One of two sliding poles in the trolley of a 28.5 kg wheeled case. Heights are from the pole's foot.

- It slides in a tube with a bore of 49.6 × 23.6 mm. A plastic collar, at least 1.3 mm thick with 0.3 mm of play, goes between them.
- Pulled out, it leaves its upper guide at 140 mm. The grip's bar must then stand 419 mm above the guide; the bar sits 49 mm above the pole's end.
- An 8 mm lock pin slides out at 20 mm, on the middle of the side that faces the other pole.
- A flat release rod, 8 × 2 mm, runs from grip to lock pin inside the pole.
- Pressed 4.1 mm cross pins hold foot plug, stop collar and grip, at 35 and 122.5 mm and 16 mm below the top. They run through the thickness, 12 mm off the middle, away from the other pole.
- Loads per pole: 70 N sideways at the bar, 1,000 N proof pull with the trolley locked.
- Outdoors; 2,400 a year.

The release rod asks for a hollow pole, and the tube's bore less the collars leaves room for a 46 × 20 mm section. I take a 6063-T6 box with 1.2 mm walls and 5 mm corners. It is light, comes as straight lengths, and needs only sawing, drilling in a jig and anodising.

The length follows from the grip: 140 + 419 − 49 = 510 mm.

Bending is worst near the stop collar's pin holes. There 70 N × 437 mm / 900 mm³ gives 34 MPa, far below the alloy's yield. A 1,000 N pull presses a cross pin on both walls with 1,000 / (2 × 4.1 × 1.2) = 102 MPa, still below the yield of about 170 MPa.

The lock pin's hole is 8.2 mm and goes through one wall only; the opposite wall stays whole. The three cross holes are 4.0 mm, so the pins press in by 0.1 mm and stay without heads or clips.

The part in OpenSCAD (millimetres):

```openscad
// Pole.

$fn = 96;

PIN_D = 4;
POLE_W = 46;
POLE_T = 20;
POLE_R = 5;
TUBE_WALL = 1.2;
POLE_TOP = 688;
POLE_L = 510;
TUBE_T = 26;
TUBE_TOP = 308;
COLLAR_L = 15;
POLE_FOOT = POLE_TOP - POLE_L;
LOCK_D = 8;
LOCK_UP = 20;
CROSS_PIN_X = -12;
PLUG_PIN_UP = 35;
GRIP_PIN_DOWN = 16;
POLE_PINS = [PLUG_PIN_UP, TUBE_TOP - COLLAR_L / 2 - POLE_FOOT, POLE_L - GRIP_PIN_DOWN];

module rounded_rectangle(width, thick, r) {
    offset(r = r)
        square([width - 2 * r, thick - 2 * r], center = true);
}

module box_tube(width, thick, length) {
    linear_extrude(height = length)
        difference() {
            rounded_rectangle(width, thick, POLE_R);
            rounded_rectangle(width - 2 * TUBE_WALL, thick - 2 * TUBE_WALL, POLE_R - TUBE_WALL);
        }
}

module cross_holes(heights, d) {
    for (z = heights)
        translate([CROSS_PIN_X, -TUBE_T / 2, z])
            rotate([-90, 0, 0])
                cylinder(d = d, h = TUBE_T);
}

module pole() {
    difference() {
        box_tube(POLE_W, POLE_T, POLE_L);
        translate([0, 0, LOCK_UP])
            rotate([0, 90, 0])
                cylinder(d = LOCK_D + 0.2, h = POLE_W);
        cross_holes(POLE_PINS, PIN_D);
    }
}

pole();
```
